An upright post stands on a level beam at the foot of a robot's column, and this part ties the two together on their common outer face. Measured from the middle of the beam's bottom edge, the beam is 90 mm high with level slots at heights of 22.5 and 67.5 mm; the post begins at 90 mm and has upright slots 22.5 mm to each side. All slots take M8 nuts. The arm's peak moment of 330 N m, carried by two posts 180 mm apart, lifts the post with 1.8 kN; that force acts in the post's middle, 22.5 mm behind the face. The workshop is dry, and 2,000 are needed a year.

The joint must pass 1.8 kN of lift from upright slots into level ones. A flat plate does that, laser cut from 6 mm 5052-H32.

Four Ø9 holes hold the post, at heights of 112.5 and 157.5 mm. Friction at each need carry only 0.46 kN. Eight more lie on the beam: six along the lower slot and two on the upper one. The foot is 270 mm wide to take that row, and the sides taper to 90 mm at the top, 180 mm up.

Thickness is governed by the offset, not by the pull. The force runs 25.5 mm from the plate's middle: 1.83 kN × 25.5 mm = 47 N m. Across the lower post holes 167 mm of width remain, so the stress is at most 47,000 / (167 × 6² / 6) = 47 MPa, well within this alloy. Corners have a 5 mm radius, since hands and cables pass here.

The model, in CadQuery:

```python
"""Tee plate, drawn lying on its back: x runs along the beam, y is the height above the beam's bottom edge."""

import cadquery as cq

GRID = 45
PLATE = 6


TEE_HOLES = [((k - 2.5) * GRID, GRID / 2) for k in range(6)] + [(x, (k + 1.5) * GRID) for k in range(3) for x in (-GRID / 2, GRID / 2)]


def bolted_plate(outline, holes, thickness):
    return (
        cq.Workplane("XY")
        .polyline(outline)
        .close()
        .extrude(thickness)
        .edges("|Z")
        .fillet(5)
        .faces(">Z")
        .workplane(origin=(0, 0, 0))
        .pushPoints(holes)
        .hole(2 * 4.5)
    )


right = [(3 * GRID, 0), (3 * GRID, 52), (GRID, 4 * GRID)]

result = bolted_plate(right + [(-x, y) for x, y in reversed(right)], TEE_HOLES, PLATE)
```
